Needed: a four-armed lever for the output of a micro servo, one per kit, 500,000 a year. Unused arms may be cut off by the model builder with side cutters.

Interfaces, from the output axis:
- Shaft: 21-tooth spline, 4.9 mm over the crests, 4.55 mm at the roots, 3.3 mm long
- Screw: 2 mm thread, 3.5 mm head, into the shaft's end
- Pushrods: 0.9 mm wire at 6.5 and 9 mm on each arm, arms 90 degrees apart

Load: 0.16 N m at stall, all on one arm. The horn must go on by hand and sit without play.

Side cutters must get through an arm, so the arms are flat and 1.5 mm thick, in plain PA6, which is tough enough to cut without shattering.

Each arm tapers from 6 mm at the axis to a rounded 4 mm tip, following the bending load. With the stall at the outer hole, the pull is 0.16 N m / 9 mm = 18 N. At the hub's edge, 5.5 mm further in, the arm is 5.2 mm wide and sees 6 x 18 x 5.5 / (1.5 x 5.2²) = 15 MPa, against about 45 for PA6. The 1 mm holes keep 1.5 mm of material at the tip.

A 7 mm hub surrounds the splined socket with about 1 mm of wall. The socket is 0.03 mm tight, and a chamfered mouth starts it on the shaft.

Moulding gives all four arms and the fine serrations in one shot, gated at one arm's tip.

The model, in FreeCAD:

```python
"""Cross horn."""

from math import cos, pi, radians, sin, tan

import FreeCAD as App
import Part
from FreeCAD import Vector

DRAFT = 0.6
LEAD_IN = 0.3
SPLINE_D, SPLINE_ROOT_D, SPLINE_TEETH = 4.9, 4.55, 21  # micro servo spline 21T x 4.9
HORN_T, HORN_HUB_D, HORN_HUB_H, SOCKET_H, SOCKET_GRIP = 1.5, 7, 4.2, 2.6, 0.03  # the socket is a push fit on the spline
HORN_RECESS_D, HORN_RECESS_H, HORN_BORE_D, ROD_HOLE_D = 4.2, 0.6, 2.2, 1
ARM_ROOT_W = 6
CROSS_TIP_W = 4
CROSS_HOLES = (6.5, 9)
UP = Vector(0, 0, 1)


def polar(r, angle, z=0):
    return Vector(r * cos(angle), r * sin(angle), z)


def spline_outline(z, play=0):
    """Fine serrations with round crests and roots."""
    step, crest, root = 2 * pi / SPLINE_TEETH, (SPLINE_D + play) / 2, (SPLINE_ROOT_D + play) / 2
    middle = (crest + root) / 2
    edges = []
    for k in range(2 * SPLINE_TEETH):
        at = k * step / 2
        arc = Part.Arc(polar(middle, at - step / 4, z), polar(root if k % 2 else crest, at, z), polar(middle, at + step / 4, z))
        edges.append(arc.toShape())
    return Part.Face(Part.Wire(edges))


def lead_in(d, size):
    """The chamfer at the mouth of a bore that rises from z = 0."""
    return Part.makeCone(d / 2 + size, d / 2 - size, 2 * size)


def make_arms(count, holes, tip_w):
    """Tapered arms, evenly spaced, with a row of pushrod holes in each."""
    root_low, root_high = Vector(0, -ARM_ROOT_W / 2, 0), Vector(0, ARM_ROOT_W / 2, 0)
    tip_low, tip_high = Vector(holes[-1], -tip_w / 2, 0), Vector(holes[-1], tip_w / 2, 0)
    outline = Part.Wire([
        Part.makeLine(root_low, tip_low),
        Part.Arc(tip_low, Vector(holes[-1] + tip_w / 2, 0, 0), tip_high).toShape(),
        Part.makeLine(tip_high, root_high),
        Part.makeLine(root_high, root_low),
    ])
    arm = Part.Face(outline).extrude(UP * HORN_T)
    for r in holes:
        arm = arm.cut(Part.makeCylinder(ROD_HOLE_D / 2, HORN_T, Vector(r, 0, 0)))
    return [arm.rotated(Vector(0, 0, 0), UP, turn) for turn in range(0, 360, 360 // count)]


def horn(arms):
    """A plate with a splined hub; z = 0 is the face with the screw's recess."""
    hub_top_r = HORN_HUB_D / 2 - HORN_HUB_H * tan(radians(2 * DRAFT))
    hub = Part.makeCone(HORN_HUB_D / 2, hub_top_r, HORN_HUB_H)
    part = hub.multiFuse(arms).removeSplitter()
    part = part.cut(spline_outline(HORN_HUB_H, -SOCKET_GRIP).extrude(UP * -SOCKET_H))
    mouth = App.Placement(Vector(0, 0, HORN_HUB_H), App.Rotation(Vector(1, 0, 0), 180))
    part = part.cut(lead_in(SPLINE_ROOT_D, LEAD_IN).transformed(mouth.toMatrix()))
    part = part.cut(Part.makeCylinder(HORN_RECESS_D / 2, HORN_RECESS_H))
    return part.cut(Part.makeCylinder(HORN_BORE_D / 2, HORN_HUB_H))


def make_cross_horn():
    return horn(make_arms(4, CROSS_HOLES, CROSS_TIP_W))


result = make_cross_horn()
Part.show(result)
```
